This part ties a ceramic insulator to a stainless header in a vacuum-tight electrical seal. There are eight a product, so 4,800 a year.

Take the header's upper face as zero. The header is 2 mm thick, with a 5.5 mm hole. The alumina insulator has a metallised seat, 4.4 across as ground and 3 long, reaching down from a 5.0 mm shoulder at +4.6. Below the seat a 3.6 mm tail hangs through the header. The next seal's axis is 7.9 away, so stay within 7.5 across.

Everything is furnace brazed at about 830 °C. On cooling, the steel shrinks about 10e-6/K more than the alumina, and the ceramic must not crack. In use the joint sees 1 bar, up to 5 N along the axis and bakeouts at 400 °C.

The sleeve has to match the ceramic and give way to the steel. Kovar shrinks nearly as alumina does, and a thin tube of it yields before the ceramic breaks. I turn it from annealed bar and plate it with 4 µm of nickel for the braze. Turning leaves stresses, and molten silver-copper filler cracks stressed Kovar, so the furnace must hold 750 °C for an hour before the filler melts.

The tube is 5.2 outside and 4.5 inside, a wall of 0.35. That leaves 0.05 a side round the insulator's ground seat for metallising, nickel and filler. Its rim at 4.6 carries the insulator's shoulder, which sets the height without a gauge.

A spigot 5.42 across fills the header's 2 mm, with 0.04 a side for filler and a 0.2 lead-in chamfer. Above it a foot 6.6 across seats on the header and flares into the tube with a 0.7 radius. The foot clears its neighbour by 1.3 mm. The bore runs straight through, so the space round the tail stays open to the vacuum.

The model, in CadQuery:

```python
"""Sleeve. Its flared foot stands on z = 0, and the spigot under it goes into the header."""

import math

import cadquery as cq

HEADER_TOP = 0.8
HEADER_T = 2
HEADER_HOLE = 5.5
SLEEVE_D, SLEEVE_TOP, FOOT_T, FOOT_R = 5.2, 5.4, 0.3, 0.7
SEAL_BORE, BRAZE_PLAY, LEAD_IN = 4.5, 0.08, 0.2

bore, wall, spigot = SEAL_BORE / 2, SLEEVE_D / 2, (HEADER_HOLE - BRAZE_PLAY) / 2
foot, top = wall + FOOT_R, SLEEVE_TOP - HEADER_TOP
arc_mid = FOOT_R * math.sqrt(0.5)

sleeve = (
    cq.Workplane("XZ")
    .moveTo(wall, FOOT_T + FOOT_R)
    .lineTo(wall, top)
    .lineTo(bore, top)
    .lineTo(bore, -HEADER_T)
    .lineTo(spigot - LEAD_IN, -HEADER_T)
    .lineTo(spigot, -HEADER_T + LEAD_IN)
    .lineTo(spigot, 0)
    .lineTo(foot, 0)
    .lineTo(foot, FOOT_T)
    .threePointArc((foot - arc_mid, FOOT_T + FOOT_R - arc_mid), (wall, FOOT_T + FOOT_R))
    .close()
    .revolve(360, (0, 0), (0, 1))
)

result = sleeve
```
